This part joins a drone's leg to the middle of its landing skid. Datum: the skid's axis at mid-length; y along the skid, z up the leg, square to it.

- Skid: aluminium tube, 18 mm outside, passing right through; cross hole 2.6 mm along x at the datum. It must stay centred.
- Leg: aluminium tube, 22 mm outside, its end at z 16. A sprung 6 mm button stands out of it at z 36, on the +y side.
- The leg must come out by hand, yet sit without play in use.
- Landing: 150 N down the leg. On a skid's end, 19 N m in the y-z plane.
- Wet grass, grit, -10 to 40 °C.
- 4,000 a year.

Two tubes crossing at a right angle, with knocks from every landing, suit a moulded tee in glass-filled nylon. It is light, does not rust and gives a little before it breaks.

Length matters more than wall. The skid's seat is 56 mm long and the leg's 46 mm. The 19 N m touchdown then presses the leg's seat with 6 x 19,000 / (22 x 46²) = 2.45 MPa, and the skid's with less. The walls are about 2.5 to 2.8 mm.

The button snaps into a 6.1 mm hole, which sets the leg's direction and stops it dropping out. A slit and two ears with an M3 bolt clamp the leg and take out the play. Ribs keep the bolt's head from turning, so a lever on its other end needs no spanner. A 2.6 mm hole through two small bosses takes a bolt that centres the skid.

The mould opens along the skid, with a side core for the leg. Draft would leave both seats tapered, so they are bored afterwards to 18.1 and 22.05 mm.

The part in CadQuery (millimetres):

```python
"""Skid tee."""

import math
import cadquery as cq

LEG_D = 22
SKID_D = 18
LEG_SOCKET_D = 27
TEE_SEAT, TEE_TOP, TEE_HALF, TEE_CLAMP = 16, 62, 28, (-18, 52)
TEE_BOSS = 12.2
SNAP_Z, SNAP_D = 36, 6  # a sprung button keys the leg in the tee and keeps the skid on
DRAFT = 0.6


def lean(depth, draft=DRAFT):
    return abs(depth) * math.tan(math.radians(draft))


def spun(corners):
    """Revolves corners (radius, height) about the leg's axis."""
    return cq.Workplane("XZ").polyline(corners).close().revolve(360, (0, 0, 0), (0, 1, 0))


def tee_core():
    return [(0, 2), (7.3, 2), (10.2, TEE_SEAT), (10.2 + lean(TEE_TOP - TEE_SEAT), TEE_TOP - 2), (LEG_D / 2 + 0.6, TEE_TOP), (0, TEE_TOP)]


def tee_blank():
    r, (y, z) = LEG_SOCKET_D / 2, TEE_CLAMP
    skid_r = (SKID_D + 5.6) / 2
    end_r = skid_r - lean(TEE_HALF)

    skid_socket = (
        cq.Workplane("XY")
        .polyline([(0, -TEE_HALF), (end_r, -TEE_HALF), (skid_r, 0), (end_r, TEE_HALF), (0, TEE_HALF)])
        .close()
        .revolve(360, (0, 0, 0), (0, 1, 0))
    )
    leg_socket = spun([(0, 0), (10.5, 0), (r, TEE_SEAT - 2), (r, TEE_TOP), (0, TEE_TOP)])
    clamp = (
        cq.Workplane("XZ", origin=(0, -9, z))
        .placeSketch(cq.Sketch().rect(9.2, 14).vertices().fillet(1.5))
        .extrude(4.5 - y - 9, taper=DRAFT)
    )
    # ribs that keep the bolt's head from turning
    ribs = (
        cq.Workplane("XZ", origin=(-5.5, -9, z))
        .rarray(1, 7.4, 1, 2)
        .rect(3, 1.8)
        .extrude(4 - y - 9, taper=DRAFT)
    )
    # for the bolt that centres the skid
    bosses = (
        cq.Workplane("XY")
        .polyline([(-TEE_BOSS, 0), (-TEE_BOSS, 3.5), (-10, 3.8), (10, 3.8), (TEE_BOSS, 3.5), (TEE_BOSS, 0)])
        .close()
        .revolve(360, (0, 0, 0), (1, 0, 0))
    )
    slit = (
        cq.Workplane("ZX", origin=(0, -24, (TEE_TOP + z - 20) / 2))
        .placeSketch(cq.Sketch().rect(TEE_TOP - z + 24, 1.7).vertices().fillet(0.6))
        .extrude(16, taper=DRAFT)
    )
    return (
        skid_socket.union(leg_socket)
        .union(clamp)
        .union(ribs)
        .union(bosses)
        .cut(slit)
        .cut(spun(tee_core()))
    )


blank = tee_blank()

# the leg's bore, with its drill's point
leg_r = (LEG_D + 0.05) / 2
leg_bore = spun([(0, TEE_TOP), (leg_r, TEE_TOP), (leg_r, TEE_SEAT), (0, TEE_SEAT - 0.6 * leg_r)])

clamp_hole = cq.Workplane("YZ", origin=(-6, *TEE_CLAMP)).circle(3.2 / 2).extrude(11)
snap_hole = cq.Workplane("ZX", origin=(0, 0, SNAP_Z)).circle((SNAP_D + 0.1) / 2).extrude(LEG_SOCKET_D)
bolt_hole = cq.Workplane("YZ", origin=(-TEE_BOSS - 1, 0, 0)).circle(2.6 / 2).extrude(2 * TEE_BOSS + 2)

result = (
    blank.copyWorkplane(cq.Workplane("ZX", origin=(0, TEE_HALF, 0)))
    .cskHole(SKID_D + 0.1, SKID_D + 1.1, 90)  # a chamfer of 0.5 at its mouth
    .cut(leg_bore)
    .cut(clamp_hole)
    .cut(snap_hole)
    .cut(bolt_hole)
)
```
